We need the start button for a window robot's handle, 50,000 a year. It must pass a finger's push to a small switch and glow from two lamps on the board below.

Take the handle's top face as z = 0 and the switch axis as centre. The handle's opening is 22.7 mm square with 4.25 mm corners, and the handle is 1.8 mm thick there. The switch's plunger is 2 mm across, ends at z = -3.9, moves 0.25 mm and needs 3.5 N. Two foam strips, 3 x 16 mm, stand at x = ±11.2 and reach z = -2.4 when free; they should hold the button off the switch. Below the handle there is 26.8 mm of width, and screw bosses of 4 mm stand 17 mm ahead and 17.5 mm behind. The board's connector starts 12.4 mm ahead, from x = 5 to 11, and reaches z = -3.2; from 13 mm ahead its plug reaches z = -2.5.

The button goes in from below, can't fall out, and mustn't sink below the handle when pressed. Hands may be wet.

The lamps ask for a cap that passes light, so this is a white polycarbonate moulding with 1.4 mm walls, hollow underneath.

The cap is 22.2 mm square and leaves 0.25 mm all round in the opening. A flange of 23.8 mm, 1 mm thick, stops it under the handle. It laps 0.55 mm under the edge of the opening, and still 0.3 mm when the cap is pushed aside. The same flange rests on the foam and squeezes it by 0.4 mm, which keeps the button up and quiet. The connector sets the flange's width. A flange of 24.6 mm would clear it by 0.1 mm, but the cap has 0.25 mm of play. Pushed forward, it could land on the connector after about 0.4 mm, before the switch has its full travel. At 23.8 mm the flange clears the connector by 0.5 mm, and by 0.25 mm when pushed forward.

A 2 mm peg in the middle ends 0.3 mm above the switch. With the switch's 0.25 mm, the stroke is 0.55 mm. The cap stands 2 mm proud, so a full press in the middle leaves it 1.45 mm above the handle. A press at one edge tips the cap about the far side of its flange: that edge goes down 0.55 x 23 / 11.9 = 1.06 mm. The bevel takes 0.6 mm off its height, so it starts 1.4 mm above the handle and stays 0.3 mm above it when pressed. A cap only 0.6 mm proud would start level with the handle at its edge and end 1.06 mm below it. Pressed in the middle, it would keep only 0.05 mm, less than the switch and the mouldings vary. A bevel round the top softens the edge for the finger.

The gate sits on the flange, where the handle hides its mark.

The button doesn't keep water out: from a wet hand it can run through the 0.25 mm gap onto the board. The board's designer is asked for a coat of lacquer on the board, for grease in the connector, whose contacts lacquer can't cover, and for a sealed switch of the same height, travel and force.

The model, in build123d:

```python
"""Button. The handle's top face is at z = 63 here; the switch's axis is x = y = 0."""

from math import radians, tan
from build123d import *

DRAFT = 1.0
BOX_ROOF = 61.2
LID_Z = 55.2
LID_T = 1.4
BUTTON = 22.2
BUTTON_R = 4.0
BUTTON_Z = 65.0  # 2 above the handle, so an edge stays above it when pressed
BUTTON_BEVEL = 1.2
BUTTON_FLANGE = 1.0
BUTTON_WALL = 1.4
BUTTON_GAP = 0.3
TACT_H = 1.5
TACT_PLUNGER = 2.0
BUTTON_BOARD_T = 1.0


def rectangle(width, length, radius=0.0, at=(0, 0)):
    with BuildSketch() as outline:
        with Locations(at):
            RectangleRounded(width, length, radius) if radius else Rectangle(width, length)
    return outline.sketch


def drafted(sketch, z0, z1, draft=DRAFT):
    """The sketch at z0, extruded to z1 and narrowing on the way."""
    faces, rise = [face if face.normal_at().Z > 0 else -face for face in sketch.faces()], (0, 0, abs(z1 - z0))
    prisms = Part([Solid.extrude_taper(face, rise, draft) if draft else Solid.extrude(face, rise) for face in faces])
    return Pos(0, 0, z0) * (prisms if z1 > z0 else prisms.mirror(Plane.XY))


def pad(sketch, z0, z1, draft=DRAFT):
    add(drafted(sketch, z0, z1, draft))


def pocket(sketch, z0, z1, draft=DRAFT):
    add(drafted(sketch, z0, z1, draft), mode=Mode.SUBTRACT)


def boss(diameter, z0, z1, places=((0, 0),), draft=DRAFT, lead=0.0):
    """Round bosses or pegs that stand on z0, with a lead-in at their tips."""
    way, r = (1 if z1 > z0 else -1), diameter / 2
    tip_r = r - abs(z1 - z0) * tan(radians(draft))
    tip = [(tip_r, z1 - way * lead), (tip_r - lead, z1)] if lead else [(tip_r, z1)]
    peg = turned([(0, z0), (r, z0), *tip, (0, z1)])
    with Locations(*places):
        add(peg)


def turned(profile):
    """A solid of revolution about z from (radius, z) corners."""
    with BuildPart() as solid:
        with BuildSketch(Plane.XZ):
            Polygon(*profile, align=None)
        revolve(axis=Axis.Z)
    return solid.part


flange_z, switch_top = BOX_ROOF - BUTTON_FLANGE, LID_Z + LID_T + BUTTON_BOARD_T + TACT_H
with BuildPart() as button:
    pad(rectangle(BUTTON, BUTTON, BUTTON_R), BOX_ROOF, BUTTON_Z)
    chamfer(button.edges().group_by(Axis.Z)[-1], BUTTON_BEVEL / 2, BUTTON_BEVEL)
    pad(rectangle(BUTTON + 1.6, BUTTON + 1.6, BUTTON_R + 1), BOX_ROOF, flange_z)  # passes the board's connector
    pocket(rectangle(BUTTON - 2 * BUTTON_WALL, BUTTON - 2 * BUTTON_WALL, BUTTON_R - BUTTON_WALL), flange_z, BUTTON_Z - BUTTON_WALL)
    boss(TACT_PLUNGER, BUTTON_Z - BUTTON_WALL, switch_top + BUTTON_GAP)

result = button.part
```
